A child sets a toy to forward, stop or reverse with this lever on top of the battery box. It moves a small slide switch under the box's top wall.

Origin over the switch's middle, Z up, travel along Y. The switch's top face is at Z = −0.1. Its knob, 1.6 mm square, rises to Z = 1.4 and clicks at Y = −3, 0 and 3. The box's top wall spans Z = 1.4 to 2.6, with a slot 8 mm wide along X and 17 mm long; a shallow groove round the slot lowers the wall to 2.3. The slot must stay shut in every position, and the switch must not take the force of a hard push along Y.

The switch needs about 3 N. Other models work the lever with a system pin, 4.7 mm across with a 5.9 mm collar and 5.6 mm lips, along X at Z = 6.6. 30,000 a year.

Two needs shape the lever: the slot's ends, not the switch, must stop it, and no gap may open.

The pad in the slot is 11 mm long, so it travels 3 mm each way and meets the wall over its whole depth. The knob sits in a pocket with 0.3 mm of play on each side. The lever therefore stops first, and the switch's own click carries the knob home.

Under the wall lies an apron, 24 mm long, 10.2 wide and 1.3 thick. At full travel it still covers the slot's end by 0.5 mm. It has 0.1 mm above and below.

The lever itself is 7.4 mm wide and 7.8 thick, with a round top. Its 4.9 mm hole at Z = 6.6 has counterbores on both faces for the system pin.

I mould it in ABS, in one piece. The halves part at the apron's underside, and two slides form the lever and its hole.

The model, in CadQuery:

```python
"""Slider. The orange lever, standing on z = 0; its apron runs under the box top and shuts the slot."""

from math import radians, tan
import cadquery as cq

BEAM_W = 7.4
BEAM_T = 7.8
HOLE = 4.9  # pin hole of the system
CBORE, CBORE_DEPTH = 6.2, 0.8
DRAFT, POCKET_DRAFT = 0.55, 2
GAP = 0.1  # between moulded faces that lie together
HALF = BEAM_T / 2
SEAT = HALF - CBORE_DEPTH  # floor of a counterbore
SLOPE = tan(radians(DRAFT))
UP = (True, True, False)
BOX_H = 56
BOARD_T = 1
BOARD_Z = 49.1
SWITCH = (6, 16, 3.2)
SWITCH_KNOB = (1.6, 1.6, 1.5)
SLIDER_L, SLIDER_FLANGE, SLIDER_T, SLIDER_PAD, LEVER_Z = 24, 1.2, 1.3, 11, 60  # the pad fills the slot's whole depth and stops on its ends
SLIDER_Z = BOARD_Z + BOARD_T + SWITCH[2] + GAP
PAD_H = BOX_H - GAP - SLIDER_Z
KNOB_PLAY = 0.3  # the shell stops the slider first; the switch's detent takes the knob home


def pin_hole():
    """A pin hole about Z with its two counterbores, drafted toward both mouths."""
    mouth, rim = HOLE / 2 + SEAT * SLOPE, CBORE / 2 - CBORE_DEPTH * tan(radians(POCKET_DRAFT))
    return (
        cq.Workplane("XZ")
        .polyline([(0, -HALF), (CBORE / 2, -HALF), (rim, -SEAT), (mouth, -SEAT), (HOLE / 2, 0), (mouth, SEAT), (rim, SEAT), (CBORE / 2, HALF), (0, HALF)])
        .close()
        .revolve(360, (0, 0, 0), (0, 1, 0))
    )


hole_z = LEVER_Z - SLIDER_Z
hole = pin_hole().rotate((0, 0, 0), (0, 1, 0), 90).translate((0, 0, hole_z))
lever = (
    cq.Workplane("YZ")
    .moveTo(-BEAM_W / 2, SLIDER_T)
    .lineTo(BEAM_W / 2, SLIDER_T)
    .lineTo(BEAM_W / 2, hole_z)
    .threePointArc((0, hole_z + BEAM_W / 2), (-BEAM_W / 2, hole_z))
    .close()
    .extrude(HALF, both=True, taper=DRAFT)
)
pad = cq.Workplane("XY").box(BEAM_T, SLIDER_PAD, PAD_H, centered=UP)
knob = cq.Workplane("XY").box(SWITCH_KNOB[0] + 2 * KNOB_PLAY, SWITCH_KNOB[1] + 2 * KNOB_PLAY, SWITCH_KNOB[2] + GAP, centered=UP)

result = (
    cq.Workplane("XY")
    .box(BEAM_T + 2 * SLIDER_FLANGE, SLIDER_L, SLIDER_T, centered=UP)
    .union(pad)
    .union(lever)
    .cut(hole)
    .cut(knob)
)
```
